On each side of a tracked mower, a sill carries the pivots of a hanging deck. The sill stops short of the rear bulkhead because a track drive is in the way. Design the member that carries its load on to the bulkhead.

Datum: the line where the plane of the sill's top meets the bulkhead's front face.
- The sill's top is 20 mm wide, lies against the hull's side plate, and ends 214 mm ahead of the datum.
- The drive housing is round, 115 mm in diameter, centred 134 mm ahead and 21 mm up.
- A rail's lower edge runs 224 mm up. The bulkhead reaches 240 mm up, and a cover's lip hangs down its front face to 221 mm.
- Tank brackets leave 24 mm beside the side plate.

Load: 1,250 N downward on the sill, which is half the deck's weight at 3 g. It works outdoors, in wet grass. We need 1,200 a year.

The load has to climb over a round housing in a space 24 mm wide, so a straight strut is the simplest answer. I use rectangular tube of mild steel S235, 20 wide, 30 high and 2 mm thick. It matches the sill's width, lies against the side plate and leaves 4 mm to the tank brackets.

The axis starts on the sill 319 mm ahead of the bulkhead and rises at 32°. It passes the housing with about 8 mm to spare and meets the bulkhead 199 mm up. The tube's top corner ends at 217 mm, under the lip and the rail.

Along the strut the force is 1,250 / sin 32° = 2,360 N. On about 174 mm² that is 14 MPa, so the section is set by welding and handling, not by strength.

Both ends are mitre sawn, one to lie flat on the sill and one against the bulkhead. The foot is then 57 mm long, which gives a good length of weld. The brace is coated with the hull.

The model, in OpenSCAD:

```openscad
// Sill brace. Along x from its foot; mitred to lie on the sill and against the bulkhead.

$fn = 96;

SKIN = 2;
SILL_W = 20;
TUBE_WALL = 2;
// carries the sill on to the bulkhead, over the track drive
BRACE_FOOT = 55;
BRACE_SLOPE = 32;
BRACE_H = 30;
COVER_FRONT = 372;
BULKHEAD = COVER_FRONT + SKIN;

BRACE_L = (BULKHEAD - BRACE_FOOT) / cos(BRACE_SLOPE);

module rounded_rectangle(wide, high, r) {
    offset(r = r)
        square([wide - 2 * r, high - 2 * r], center = true);
}

module box_tube(wide, high) {
    difference() {
        rounded_rectangle(wide, high, 2 * TUBE_WALL);
        rounded_rectangle(wide - 2 * TUBE_WALL, high - 2 * TUBE_WALL, TUBE_WALL);
    }
}

// side view between the two mitres, taller than the tube
module mitres() {
    foot = BRACE_H / tan(BRACE_SLOPE);
    head = BRACE_H * tan(BRACE_SLOPE);
    polygon([
        [foot, -BRACE_H],
        [BRACE_L - head, -BRACE_H],
        [BRACE_L + head, BRACE_H],
        [-foot, BRACE_H]
    ]);
}

intersection() {
    translate([-BRACE_H, 0, 0])
        rotate([90, 0, 90])
            linear_extrude(height = BRACE_L + 2 * BRACE_H)
                box_tube(SILL_W, BRACE_H);
    rotate([90, 0, 0])
        linear_extrude(height = 2 * SILL_W, center = true)
            mitres();
}
```
